Two straps hold a hand orthosis on, one round the palm and one round the forearm. The free end of each folds back on itself and must stay shut on a strip of loop pile, yet open with one hand. Design the piece that grips the pile.

The palm strap and its pile are 20 mm wide, the forearm strap and its pile 30 mm. The piece is sewn to the strap's end and must not overhang either edge. In the worst case the palm strap pulls with 33 N along its length. The straps get sweaty and are washed daily. We need 200 a year, one for each strap, and would like to stock a single item.

One patch can serve both straps if its two sides match their widths. It measures 20 by 30 mm: it lies lengthwise on the palm strap and crosswise on the forearm strap, and fills the width of each without overhang.

Its area is about 600 mm², so 33 N along the strap loads the hooks with at most 33 / 600 = 0.055 N/mm². A pull test on wet, worn tape should confirm that this holds.

It is cut from bought hook tape, 1 mm thick, which sews straight onto the webbing. The corners are rounded at 2 mm, because a square corner is the first place to lift.

The model, in CadQuery:

```python
"""Hook tape."""

import cadquery as cq

PALM_WEBBING, WRIST_WEBBING = 20, 30    # width of the strap; WRIST is the forearm strap
TAPE, TAPE_THICK, TAPE_CORNER = (PALM_WEBBING, WRIST_WEBBING), 1, 2     # the hook patch of both straps

patch = (
    cq.Workplane("XY")
    .box(*TAPE, TAPE_THICK, centered=(True, True, False))
    .edges("|Z")
    .fillet(TAPE_CORNER)
)

result = patch
```
